The rod of a guided air cylinder carries thrust from the piston to a steel plate outside. Its ends rest on two floors 73 mm apart; take the piston's floor as zero. There it enters a seat 20 mm wide and 3 mm deep and presses on an 11 x 2 O-ring. An M10 screw reaches 16 mm into this end. At the plate it enters a slot 16.4 mm wide, 22 mm long and 3 mm deep, which must stop it turning, and an M10 screw reaches in 21.5 mm.

In between it slides through a bush of about 20.1 mm bore and a 20 mm rubber lip seal, which is already in place when the rod is pushed through, plate end first. With the rod drawn in, the seal's outer lip sits 67.8 mm from zero, or 69.3 mm when a hard stop squeezes the rubber bumper by its full 1.5 mm, and it must still run on the full diameter there. It pushes 1,963 N, and end stops send about 5 kN through it. Both screws take 20 N m, so a spanner has to hold the rod. Dust and damp air reach it. 1,500 a year.

A seal runs on this surface in damp air, so the rod is 303 stainless, turned and then ground centreless to 19.93 mm. That size slides into the 20 mm piston seat and keeps the rod central.

The plate end has a neck 18.5 mm across and 3.2 mm long, with two flats 16 mm apart. The flats fit both the slot and a spanner. Because the neck is smaller than the rod, the edges of the flats pass the seal without cutting its lips, and a 30° cone behind them opens it gently. The full diameter ends at 68.6 mm, 0.8 mm beyond the seal's outer lip with the rod drawn in and at rest. At a hard stop it falls 0.7 mm short: the outer lip slips down the cone, loses touch with the rod and can let dust in. The inner lip, which holds the air, stays on the full diameter. To cure this, the rod must be 1 mm longer, 74 mm, with the plate 3 mm from the body instead of 2 (PLATE_GAP). The full diameter then ends at 69.6 mm, 0.3 mm beyond the lip even at a hard stop.

Each end is tapped M10 for 24 mm, which covers the longer screw. The drillings leave about 13 mm solid in the middle, so air can't leak through the rod. The weakest section is the tapped neck, about 175 mm², where 5 kN gives 29 MPa. The piston end has a 1 mm lead-in.

The model, in CadQuery:

```python
"""Piston rod. The piston's end is z = 0; the plate's end has a neck with two flats, ahead of a cone that leads the rod seal on."""

import math
import cadquery as cq

LEAD_ANGLE = 30  # lead-ins that a seal passes
LEAD_SLOPE = math.tan(math.radians(LEAD_ANGLE))
DRILL_POINT = 140
EDGE = 0.5  # broken edge at the neck's end
SMALL_EDGE = 0.3  # mouths of the holes
BODY_L = 95
CLIP_LAND = 2.5
M10 = 10
M10_DRILL = 8.5
PLATE_GAP = 2  # to the body when retracted
SEAT_DEPTH = 3  # of the rod in plate and piston
ROD_SIZE = 20
ROD_D = ROD_SIZE - 0.07
ROD_LEAD = 1
ROD_NECK_D = 18.5  # the edges of the flats pass the rod seal clear of its lips
ROD_NECK_L = SEAT_DEPTH + 0.2
ROD_FLATS = 16  # for a spanner and for the plate's slot
END_THREAD = 24
END_DRILL_DEPTH = 28.5
CAP_T = 6
BUMPER_T = 4.5
PISTON_L = 15
CLIP_T = 2  # DIN 472
CAP_X = CLIP_LAND + CLIP_T
PISTON_X = CAP_X + CAP_T + BUMPER_T
PLATE_X = BODY_L + PLATE_GAP
ROD_X = PISTON_X + PISTON_L - SEAT_DEPTH
ROD_L = PLATE_X + SEAT_DEPTH - ROD_X


def point_length(d):
    """Length of a drill's point."""
    return d / 2 / math.tan(math.radians(DRILL_POINT / 2))


def half_section(*points):
    """A sketch through (diameter, height) points, to revolve about Z."""
    return cq.Workplane("XZ").polyline([(d / 2, z) for d, z in points]).close()


def finished_hole(d, depth, drill_d, drill_depth, mouth=SMALL_EDGE):
    """A tapped or reamed hole from z = 0 down: countersink, finished length, pilot drilling."""
    return half_section(
        (0, 0),
        (d + 2 * mouth, 0),
        (d, -mouth),
        (d, -depth),
        (drill_d, -depth),
        (drill_d, -drill_depth),
        (0, -drill_depth - point_length(drill_d)),
    ).revolve(360, (0, 0), (0, 1))


neck = ROD_L - ROD_NECK_L
cone = (ROD_D - ROD_NECK_D) / 2 / LEAD_SLOPE
rod = half_section(
    (0, 0),
    (ROD_D - 2 * ROD_LEAD * LEAD_SLOPE, 0),
    (ROD_D, ROD_LEAD),
    (ROD_D, neck - cone),
    (ROD_NECK_D, neck),
    (ROD_NECK_D, ROD_L - EDGE),
    (ROD_NECK_D - 2 * EDGE, ROD_L),
    (0, ROD_L),
).revolve(360, (0, 0), (0, 1))

flats = (
    cq.Workplane("XY", origin=(0, 0, neck))
    .circle(ROD_SIZE)
    .rect(ROD_SIZE, ROD_FLATS)
    .extrude(ROD_NECK_L)
)
end_hole = finished_hole(M10, END_THREAD, M10_DRILL, END_DRILL_DEPTH)

result = (
    rod.cut(flats)
    .cut(end_hole.translate((0, 0, ROD_L)))
    .cut(end_hole.rotate((0, 0, 0), (1, 0, 0), 180))
)
```
